- Guides the lower end of a vertical follower rod that reads cam lobes; a second guide sits 72 mm higher.
- Rod: C45 steel, ground and polished but not hardened, 19.985 mm in diameter, sliding 30 mm at under 30 mm/s.
- Play on the rod: 0.02 mm at most, since it shows up as false lift on the lobe's flanks.
- Seat: a 24 mm bore, 12 mm deep, in an aluminium block, open at the underside. Both guides must end up in line.
- Side load: 4 N at the roller, up to 54 mm below the block, which makes 7 N here.
- Light oil, some dust. 100 a year.

Load hardly matters: 7 N over 20 × 12 mm is 0.03 MPa. Fit is what counts. The bush is turned from phosphor bronze, which at so light a load runs well on unhardened steel with little oil, and its bore is honed to 20 mm. That leaves 0.015 mm of play.

A press fit would squeeze the thin wall and close the bore by an uncertain amount. The outside is therefore 23.96 mm, loose by 0.04 mm, and the bush is bonded in with the rod through both guides. The rod lines them up while the adhesive sets, and the bore keeps its honed size.

The bush fills the seat's full 12 mm, with a wall of about 2 mm. All edges have 0.4 mm lead-ins, so the rod enters without catching and adhesive is not scraped off at the seat's mouth.

The part in CadQuery (millimetres):

```python
"""Lower bush."""

import cadquery as cq

LEAD_IN = 0.5
ROD_D = 20
BUSH_L = 12
LOWER_BUSH_D = 24
BUSH_GLUE = 0.04  # the bushes are bonded in with the rod through them, so that they keep their size and line


def turned(points):
    """Revolves an outline of (diameter, height) about the Z axis."""
    return (
        cq.Workplane("XZ")
        .polyline([(d / 2, h) for d, h in points])
        .close()
        .revolve(360, (0, 0, 0), (0, 1, 0))
    )


def ring_outline(bore, outside, length, edge=LEAD_IN):
    return [(bore + 2 * edge, 0), (outside - 2 * edge, 0), (outside, edge), (outside, length - edge),
            (outside - 2 * edge, length), (bore + 2 * edge, length), (bore, length - edge), (bore, edge)]


def bush_outline(outside, stock=0):
    """stock is left in the bore's diameter for honing."""
    return ring_outline(ROD_D - stock, outside - BUSH_GLUE, BUSH_L, 0.4)


bush = turned(bush_outline(LOWER_BUSH_D))

result = bush
```
